On the front of a positioner's pedestal, this part carries three panel sockets and closes the opening behind them. The opening is 104 × 76 mm in a 15 mm wall; its centre is the datum. Four M6 threads lie around it at ±66 and ±35 mm.

One socket is for the welding return: a 30 mm thread, a 36 mm collar outside, and a nut 34 mm across flats inside. Two are for signals, with 16 mm threads, 22 mm collars and nuts 19 mm across flats. All nuts must fit inside the opening, and a gloved hand must be able to reach each plug. Plugging in pushes with about 200 N. Spatter and dust are about. One per machine, 100 machines a year.

A flat plate is enough, laser-cut in one go from 3 mm S235 sheet and painted. At 150 × 90 mm it overlaps the opening by 23 mm at the sides and 7 mm above and below. It stiffly takes a 200 N push over so short a span.

The large socket sits in the middle, 17 mm up. A nut stops where it comes tight, and with a corner upward this one reaches 36.6 mm, 1.4 mm inside the opening's edge. At 19 mm up it would clear that edge only with a flat upward; a corner would reach 38.6 mm, 0.6 mm past it, and the plate couldn't seat. The two signal sockets go below it at ±25 mm, 24 mm down, where their nuts reach 35 mm at most, so that every nut clears the opening at any angle. Their collars stay 19 mm from the large one, which leaves room for fingers between the plugs. Each hole is 0.4 mm over its thread. The four screw holes are 6.6 mm, their centres at least 9 mm from the plate's edges.

The part in CadQuery (millimetres):

```python
"""Socket plate."""

import cadquery as cq

CLEARANCE = {3: 3.4, 4: 4.5, 5: 5.5, 6: 6.6, 8: 9, 10: 11, 12: 13.5, 16: 17.5}
COVER_T = 3
SOCKET_PLATE = (150, 90)
SOCKET_SCREWS = (66, 35)
RETURN_SOCKET_AT, SIGNAL_SOCKETS = (0, 17), [(-25, -24), (25, -24)]  # their nuts clear the wall's opening at any angle
RETURN_SOCKET_D = 30
SIGNAL_SOCKET_D = 16

result = (
    cq.Workplane("XY")
    .box(*SOCKET_PLATE, COVER_T, centered=(True, True, False))
    .edges("|Z")
    .fillet(6)
    .faces(">Z")
    .workplane(origin=(0, 0, 0))
    .rarray(2 * SOCKET_SCREWS[0], 2 * SOCKET_SCREWS[1], 2, 2)
    .hole(CLEARANCE[6])
    .pushPoints([RETURN_SOCKET_AT])
    .hole(RETURN_SOCKET_D + 0.4)
    .pushPoints(SIGNAL_SOCKETS)
    .hole(SIGNAL_SOCKET_D + 0.4)
)
```
